On the undriven side of three arm joints, a ball bearing carries the moving link on the back of a servo. Something has to centre that bearing on the servo and hold it there.

The bearing is 6 mm bore, 10 mm outside and 3 mm wide. Its inner ring is 7.75 mm across at the face and the outer ring begins at 7.8 mm. The inner ring's far side rests on a flat 7.4 mm boss on the servo's back. In the middle of that boss is an M3 thread, 7 mm deep. The outer ring turns with the link.

Radial load is at most about 20 N and the motion is slow, up to 125 degrees each way. On two of the joints the link slides on over this part through a 10 mm wide slot; on the third this part goes in last, through a 10 mm hole in the link. Three per robot, fifteen a year.

The part is a small flanged sleeve: its stem centres the bearing, its flange clamps the inner ring, and an M3 screw through it pulls both against the servo. It is turned from stainless 303 bar in one chucking, so stem and bore run true to each other. Steel keeps the thin flange from bending under the screw.

The stem is 5.99 mm in diameter, a sliding fit in the 6 mm bore. It is 2.8 mm long in a 3 mm bearing. The missing 0.2 mm matters: a longer stem would touch the servo first and leave the ring loose.

The flange is 7.6 mm across, just smaller than the inner ring, so it cannot rub on the outer one, and it passes the links' 10 mm openings. It is 1 mm thick. The bore is 3.2 mm, clear of the screw. A 0.3 mm chamfer leads the stem into the bearing.

The part in FreeCAD (millimetres):

```python
"""Idler cap."""

import FreeCAD as App
import Part
from FreeCAD import Vector

EDGE_BREAK = 0.3
BEARING = (6, 10, 3)  # MR106
CAP_FLANGE = 7.6
CAP_T = 1
CAP_BORE = 3.2


def turned(profile):
    points = [Vector(r, 0, z) for r, z in profile]
    section = Part.Face(Part.makePolygon(points + points[:1]))
    return section.revolve(Vector(0, 0, 0), Vector(0, 0, 1), 360)


def shouldered(bore, stem_d, stem, flange_d, flange):
    """The section of a flanged sleeve; z = 0 is the flange's underside."""
    c = EDGE_BREAK
    return [
        (bore / 2, -stem),
        (stem_d / 2 - c, -stem),
        (stem_d / 2, c - stem),
        (stem_d / 2, 0),
        (flange_d / 2, 0),
        (flange_d / 2, flange),
        (bore / 2, flange),
    ]


CAP = (CAP_BORE, BEARING[0] - 0.01, BEARING[2] - 0.2, CAP_FLANGE, CAP_T)

cap = turned(shouldered(*CAP))

result = cap
Part.show(result)
```
